A spring-loaded piston keeps a sampler's oil slightly above sea pressure. We need the barrel it runs in, and the crew must be able to see the piston from outside. Datum: top face, on the axis, z up.

The piston is 69.5 mm in diameter and 28 long, with an O-ring made for a 70 mm bore. It travels 36 mm, and its top position is 2 mm below the datum. Oil is above it, the sea below. The spring is 54 mm outside, of 3.5 mm wire, pushes with up to 186 N and needs its lower end at z -69.

A cap seals on the top face with a ring from 73 to 77 mm in diameter. Four M4 screws on an 87 mm circle go through cap and barrel into a bridge, whose top is at z -5 and whose hole is 78.4 mm. The screw heads of a valve lie 73 mm below the datum. Relief pressure 70 kPa; 4,500 m deep. Ten a year.

To show the piston, the barrel is turned from clear polycarbonate rod. Turning leaves it cloudy, so the bore and the outside are then polished. Bore and flange are cut in one chucking, so the cap sits square to the piston's travel.

The depth adds up from the top: 2 mm, 36 of travel and 28 of piston make 66 mm. There the floor stops the piston before the spring is pressed solid. A recess of 55 mm, 3 mm deep, centres the spring. Below it 2 mm of floor remains. The spring stands close to the recess's edge, where 186 / (π x 55 x 2) gives only 0.5 MPa of shear. Bending is more: the middle of the wire presses 2.25 mm inside that edge, and 6 x 186 x 2.25 / (π x 55 x 2²) gives 3.6 MPa, still little against polycarbonate's 60 MPa.

A 20 mm hole in the floor lets the sea in under the piston. The barrel ends at z -71, 2 mm above the valve's screws.

The wall is 4 mm: 78 mm outside, to pass the bridge. At 70 kPa it sees 0.07 x 35 / 4 = 0.6 MPa. The 96 mm flange is 5 mm thick and has four 4.5 mm holes. A small chamfer at the bore's mouth eases the O-ring in.

The part in CadQuery (millimetres):

```python
"""Compensator barrel."""

import cadquery as cq

CLEAR = {2.5: 2.9, 3: 3.4, 4: 4.5, 5: 5.5, 6: 6.6}
LEAD_IN = 0.5
COMP_D = 96
COMP_PCD = 87
COMP_BARREL_D, COMP_BORE, COMP_FLANGE_T, COMP_DEPTH, COMP_FLOOR, COMP_VENT = 78, 70, 5, 66, 5, 20
SPRING_SEAT_D = 55
SPRING_SEAT = 3

bottom = -COMP_DEPTH - COMP_FLOOR
seat = -COMP_DEPTH - SPRING_SEAT

# Half the section of the turned piece, with a lead-in on each outer corner.
half_section = [
    (COMP_BARREL_D / 2 - LEAD_IN, bottom),
    (COMP_BARREL_D / 2, bottom + LEAD_IN),
    (COMP_BARREL_D / 2, -COMP_FLANGE_T),
    (COMP_D / 2 - LEAD_IN, -COMP_FLANGE_T),
    (COMP_D / 2, -COMP_FLANGE_T + LEAD_IN),
    (COMP_D / 2, -LEAD_IN),
    (COMP_D / 2 - LEAD_IN, 0),
    (COMP_BORE / 2 + LEAD_IN, 0),
    (COMP_BORE / 2, -LEAD_IN),
    (COMP_BORE / 2, -COMP_DEPTH),
    (SPRING_SEAT_D / 2 + LEAD_IN, -COMP_DEPTH),
    (SPRING_SEAT_D / 2, -COMP_DEPTH - LEAD_IN),
    (SPRING_SEAT_D / 2, seat),
    (COMP_VENT / 2 + LEAD_IN, seat),
    (COMP_VENT / 2, seat - LEAD_IN),
    (COMP_VENT / 2, bottom + LEAD_IN),
    (COMP_VENT / 2 + LEAD_IN, bottom),
]

barrel = cq.Workplane("XZ").polyline(half_section).close().revolve(360, (0, 0), (0, 1))

bolt_holes = (
    cq.Workplane("XY")
    .polarArray(COMP_PCD / 2, 45, 360, 4)
    .circle(CLEAR[4] / 2)
    .extrude(-COMP_FLANGE_T)
)

result = barrel.cut(bolt_holes)
```
